- The white rear half of a belt round a robot's base; it slides on from behind.
- Datum: robot's centre in plan, x forward, z from the floor.
- Plan to follow: 516 x 444 mm, corners of 118 mm radius.
- Skirt below ends at z = 87. Under the four M4 threads its screw towers reach z = 88, and the same screws hold skirt and belt. The belt's upper edge is at z = 210.
- Shelf: underside at z = 100, M4 threads at (-116, ±205) and (-241, ±96).
- Black cover inside: 4.2 mm in from the plan at z = 118, 5.1 mm at z = 210.
- Front half: starts at x = -4.2. Above z = 190 its inner face has a pocket 1.6 mm deep, up to x = 1.1.
- A dark stripe, z = 153 to 187, runs from the front half round each rear corner to y = ±96.
- Rear door: 160 mm wide at z = 88, up to z = 198, sides drafted 0.8 degrees.
- Knocks and wet cloths. 1,000 a year.

Curved corners, tabs and a clean white face call for a moulding, in ABS with a 3 mm wall. That just fits the 4.2 mm before the inner cover. The wall leans 1.3 mm over its height, for draft.

The dark stripe is an open slot that shows the black cover behind. It leaves a strip 23 mm high above it, about 330 mm long and joined only at the rear. A half-wall tongue, 6 mm long, at the strip's front end therefore slips into the front half's pocket and keeps the strip from standing out. It doesn't keep it from being pushed in: the pocket is open on the inside, and the strip gives way by 1.7 to 2.1 mm, up to the black cover. Before the belt is made, a firm black pad 1.5 mm thick must be added, glued inside the strip's front end at z = 190 to 208, as the upper edge would tip in over a lower pad; that leaves 0.2 to 0.6 mm.

Four tabs reach under the shelf, each with a boss up to it. Their holes are 5 mm for M4 screws, as shrinkage scatters over a piece more than 400 mm wide. The doorway has 0.5 mm of gap round the door. Three slides form slots, doorway and upright ends, and the mould parts along the upper edge.

The model, in build123d:

```python
"""Band."""

from math import radians, tan
from build123d import *

WALL = 3
LAP = 6
DRAFT = 0.8  # degrees, on bosses, their holes and the doorway
WIDE_CLEAR = 5  # for M4 in skirt and bands, whose shrinkage scatters over 400 mm
BASE_L, BASE_W, BASE_R = 516, 444, 118
CORNER_Y = BASE_W / 2 - BASE_R
BAND_Z, BAND_TOP, BAND_FRONT_TOP, BAND_LEAN = 88, 210, 150, 1.3
BAND_DROP_X = (162, 212)
BAND_SEAM_X = -5
BAND_SLOT = [(-300, 153), (0, 153), (16, 162), (88, 162), (72, 187), (-300, 187)]
BAND_SLOT_END_Y = 96
SKIRT_SCREWS = [(x, s * y) for x, y in ((102, 205), (-116, 205), (-241, 96)) for s in (1, -1)]
DOCK_W = 160
DOCK_Z = 37
DOCK_TOP = 198
DOCK_GAP = 0.5
TUB_TOP = 320
SHELF_Z = 100
UP = (Align.CENTER, Align.CENTER, Align.MIN)
DOWN = (Align.CENTER, Align.CENTER, Align.MAX)


def tiers(length, width, radius, rows, x=0):
    """A body of rounded plan through rows of (z, inset, radius of the edge there)."""
    with BuildPart() as body:
        for z, inset, _ in rows:
            with BuildSketch(Plane((x, 0, z))):
                RectangleRounded(length - 2 * inset, width - 2 * inset, radius - inset)
        loft(ruled=True)
        for z, _, edge in rows:
            if edge:
                fillet(body.edges().filter_by_position(Axis.Z, z - 0.01, z + 0.01), edge)
    return body.part


def base_tiers(*rows):
    return tiers(BASE_L, BASE_W, BASE_R, rows)


def peg(d, length):
    """A drafted boss or core pin: its small end on z = 0, its root below."""
    with BuildPart() as body:
        Cone(d / 2 + length * tan(radians(DRAFT)), d / 2, length, align=DOWN)
    return body.part


def ahead_of(x):
    """All of the base that lies ahead of x."""
    with BuildPart() as room:
        with Locations((x, 0, 0)):
            Box(BASE_L, BASE_L, TUB_TOP, align=(Align.MIN, Align.CENTER, Align.MIN))
    return room.part


def toward_wall(x, y, z):
    """A place beside the base's wall whose x points at that wall."""
    return Location((x, y, z), (0, 0, (0 if x > 0 else 180) if abs(y) < CORNER_Y else (90 if y > 0 else -90)))


def dock_outline(gap=0, top=DOCK_TOP):
    """Widest where skirt and band meet, for the draft of both"""
    half = [(DOCK_W / 2 + gap - abs(z - BAND_Z) * tan(radians(DRAFT)), z) for z in (DOCK_Z - gap, BAND_Z, top + gap)]
    with BuildSketch() as panel:
        Polygon(*half, *[(-y, z) for y, z in half[::-1]], align=None)
    return panel.sketch


def doorway(gap=DOCK_GAP, top=DOCK_TOP):
    with BuildPart() as way:
        with BuildSketch(Plane.YZ.offset(10 - BASE_L / 2)):
            add(dock_outline(gap, top))
        extrude(amount=-100)
    return way.part


def above_band():
    """All above the band's upper edge, which sweeps down to the front."""
    with BuildPart() as above:
        with BuildSketch(Plane.XZ):
            with BuildLine():
                edge = FilletPolyline((-400, BAND_TOP), (BAND_DROP_X[0], BAND_TOP), (BAND_DROP_X[1], BAND_FRONT_TOP), (400, BAND_FRONT_TOP), radius=30)
                Polyline(edge @ 1, (400, 400), (-400, 400), edge @ 0)
            make_face()
        extrude(amount=400, both=True)
    return above.part


def band_body(wall=0):
    return base_tiers((BAND_Z, BAND_LEAN + wall, 0), (BAND_TOP + 1, wall, 0))


def band_slots():
    """The stepped slot in each side."""
    with BuildPart() as slots:
        for side in (1, -1):
            with BuildSketch(Plane.XZ.offset(side * BAND_SLOT_END_Y)) as slot:
                Polygon(*BAND_SLOT, align=None)
                fillet(slot.vertices(), 3)
            extrude(amount=side * BASE_W / 2)
    return slots.part


def band_ring(screws):
    """The band all round, with a tab under the shelf at each screw."""
    with BuildPart() as band:
        add(band_body())
        add(band_body(WALL), mode=Mode.SUBTRACT)
        add(above_band(), mode=Mode.SUBTRACT)
        add(band_slots(), mode=Mode.SUBTRACT)
        for x, y in screws:
            reach = min(BASE_L / 2 - abs(x), BASE_W / 2 - abs(y)) - WALL
            with BuildSketch(Plane(toward_wall(x, y, BAND_Z) * Pos(reach, 0))):
                RectangleRounded(reach + 8, 14, 1, align=(Align.MAX, Align.CENTER))
            extrude(amount=WALL)
            with Locations((x, y, SHELF_Z)):
                add(peg(9.5, SHELF_Z - BAND_Z - 1))
                add(peg(WIDE_CLEAR, SHELF_Z - BAND_Z), mode=Mode.SUBTRACT)
    return band.part


def band_lap(play=0):
    """Behind the seam, the strip over each slot rests with a tongue in a pocket of the front band"""
    with BuildPart() as lap:
        with Locations((BAND_SEAM_X, 0, BAND_SLOT[-1][1] + WALL)):
            Box(2 * (LAP + play), BASE_W, BAND_TOP, align=UP)
        add(band_body(WALL / 2 - play), mode=Mode.INTERSECT)
    return lap.part


with BuildPart() as front:
    add(ahead_of(BAND_SEAM_X))
    add(band_lap(), mode=Mode.SUBTRACT)
with BuildPart() as band:
    add(band_ring(SKIRT_SCREWS[2:]))
    add(front.part, mode=Mode.SUBTRACT)
    add(doorway(), mode=Mode.SUBTRACT)

result = band.part
```
